An outrunner motor's spinning bell needs a top that joins its magnets to the shaft and the propeller. Heights in mm from the motor's foot.

- Steel ring: bore 26, outside 28, from 5.3 to 13.3, to be centred and bonded.
- Fourteen magnets inside it, 4.2 wide and 1.8 thick, from 5.5 to 11.5. They need even spacing and must not creep round.
- Stator, 22 in diameter, standing still inside; its coils reach height 13.3 out to radius 10.1 and need cooling air.
- Shaft: ground to 5.53 from 16.2 to 19.2, with a 7.5 collar below that seats against this part. The part must hold the shaft while the propeller's lock nut is turned.
- Propeller: plastic hub 13.6 in diameter, seated at height 20 and clamped by an M5 nut.
- Duty: 0.12 N m, 26,000 rpm.
- Four per craft, 4,000 a year.

At 26,000 rpm the ring, shaft and propeller must run on one axis, so spigot and bore are turned in one chucking. The material is 7075, light and strong; the finished cap is anodised with its bore plugged, as a coat 0.01 mm thick would close the bore by up to 0.01 mm and tighten the shaft's 0.03 mm press by a third.

The spigot is 25.96 mm in diameter and 3.8 mm long, which leaves 0.02 mm for glue all round. Ring and magnets, 10 g together, can therefore sit 0.02 mm off the axis, which shakes with 1.5 N at 26,000 rpm, so each bell is balanced with a dab of epoxy putty inside the cap once the glue has cured. The ring stops against a rim. The spigot's last 2 mm are cut into fourteen slots 4.26 mm wide: the teeth between them space the magnets and take their torque.

The 5.5 mm bore grips the 5.53 mm shaft, up to the collar.

Above the rim a cone rises to a 12 mm seat. Its inside clears the coils by more than 0.5 mm. Three windows between 3.4 mm spokes let air through. Eighteen vee grooves, 0.3 mm deep, bite into the plastic hub, so torque doesn't depend on smooth friction alone.

The part in FreeCAD (millimetres):

```python
"""Bell cap. The flux ring goes over its spigot as far as the rim. The spigot ends in a comb, which spaces the magnets and takes their torque."""

import FreeCAD as App
import Part
from FreeCAD import Vector

EDGE = 0.3
STATOR_Z = 5.5
GLUE = 0.02
BELL_D, RING_BORE, RING_Z, RING_H = 28.0, 26.0, 5.3, 8.0
CAP_CHAMFER = 0.5
MAGNETS = 14
MAGNET_W = 4.2
MAGNET_H = 6.0
COMB_H, COMB_PLAY = 2.0, 0.03  # the cap's teeth between the magnets, and their play a side
CAP_Z = RING_Z + RING_H
MAGNET_TOP = STATOR_Z + MAGNET_H
COMB_Z = MAGNET_TOP - COMB_H
CAP_RIM_TOP, CAP_CONE_D, CAP_CONE_TOP = 14.0, 25.0, 19.0
CAP_INNER_D, CAP_INNER_Z, CAP_ROOF_D, CAP_ROOF = 23.0, 13.2, 13.0, 16.2
SEAT_D, SEAT_Z = 12.0, 20.0
SERRATIONS, SERRATION_DEEP = 18, 0.3  # vee grooves in the propeller's seat
SPOKES, SPOKE_W, WINDOW_IN_R, WINDOW_OUT_R, WINDOW_CORNER = 3, 3.4, 6.2, 11.3, 1.2
SPOKE_SLOT_R, SPOKE_SLOT_L, SPOKE_SLOT_W = 7.9, 3.0, 1.3
SPIGOT_D = RING_BORE - 2 * GLUE  # the ring is bonded on; the gap lets the cap grow as it warms
SHAFT_SEAT_D = 5.5


def polar(shape, count):
    return [shape.rotated(Vector(0, 0, 0), Vector(0, 0, 1), i * 360 / count) for i in range(count)]


def cap_windows():
    ring = Part.makeCylinder(WINDOW_OUT_R, SEAT_Z).cut(Part.makeCylinder(WINDOW_IN_R, SEAT_Z))
    spoke = Part.makeBox(2 * WINDOW_OUT_R, SPOKE_W, SEAT_Z, Vector(0, -SPOKE_W / 2, 0))
    windows = []
    for window in ring.cut(polar(spoke, SPOKES)).Solids:
        corners = [e for e in window.Edges if e.BoundBox.ZLength > SEAT_Z / 2]
        windows.append(window.makeFillet(WINDOW_CORNER, corners))

    w = SPOKE_SLOT_W / 2
    x1 = SPOKE_SLOT_R - SPOKE_SLOT_L / 2 + w
    x2 = SPOKE_SLOT_R + SPOKE_SLOT_L / 2 - w
    outline = Part.Wire([
        Part.LineSegment(Vector(x1, -w, 0), Vector(x2, -w, 0)).toShape(),
        Part.Arc(Vector(x2, -w, 0), Vector(x2 + w, 0, 0), Vector(x2, w, 0)).toShape(),
        Part.LineSegment(Vector(x2, w, 0), Vector(x1, w, 0)).toShape(),
        Part.Arc(Vector(x1, w, 0), Vector(x1 - w, 0, 0), Vector(x1, -w, 0)).toShape(),
    ])
    slot = Part.Face(outline).extrude(Vector(0, 0, SEAT_Z))
    return windows + polar(slot, SPOKES)


r, spigot, bore = BELL_D / 2, SPIGOT_D / 2, SHAFT_SEAT_D / 2
points = [(CAP_INNER_D / 2, COMB_Z), (spigot - EDGE, COMB_Z), (spigot, COMB_Z + EDGE), (spigot, CAP_Z), (r, CAP_Z), (r, CAP_RIM_TOP - CAP_CHAMFER), (r - CAP_CHAMFER, CAP_RIM_TOP),
          (CAP_CONE_D / 2, CAP_RIM_TOP), (SEAT_D / 2, CAP_CONE_TOP), (SEAT_D / 2, SEAT_Z), (bore, SEAT_Z), (bore, CAP_ROOF + EDGE), (bore + EDGE, CAP_ROOF),
          (CAP_ROOF_D / 2, CAP_ROOF), (CAP_INNER_D / 2, CAP_INNER_Z)]
profile = Part.makePolygon([Vector(x, 0, z) for x, z in points + points[:1]])
cap = Part.Face(profile).revolve(Vector(0, 0, 0), Vector(0, 0, 1), 360)
cap = cap.cut(cap_windows())

gap_l, gap_w = RING_BORE - CAP_INNER_D, MAGNET_W + 2 * COMB_PLAY
gap = Part.makeBox(gap_l, gap_w, COMB_H, Vector((CAP_INNER_D + RING_BORE) / 4 - gap_l / 2, -gap_w / 2, COMB_Z))
cap = cap.cut(polar(gap, MAGNETS))

groove_l = (SEAT_D - SHAFT_SEAT_D) / 2 + 1
x = (SEAT_D + SHAFT_SEAT_D) / 4 - groove_l / 2
vee = Part.makePolygon([
    Vector(x, -SERRATION_DEEP, SEAT_Z),
    Vector(x, 0, SEAT_Z - SERRATION_DEEP),
    Vector(x, SERRATION_DEEP, SEAT_Z),
    Vector(x, 0, SEAT_Z + SERRATION_DEEP),
    Vector(x, -SERRATION_DEEP, SEAT_Z),
])
groove = Part.Face(vee).extrude(Vector(groove_l, 0, 0))
cap = cap.cut(polar(groove, SERRATIONS))

result = cap.removeSplitter()
Part.show(result)
```
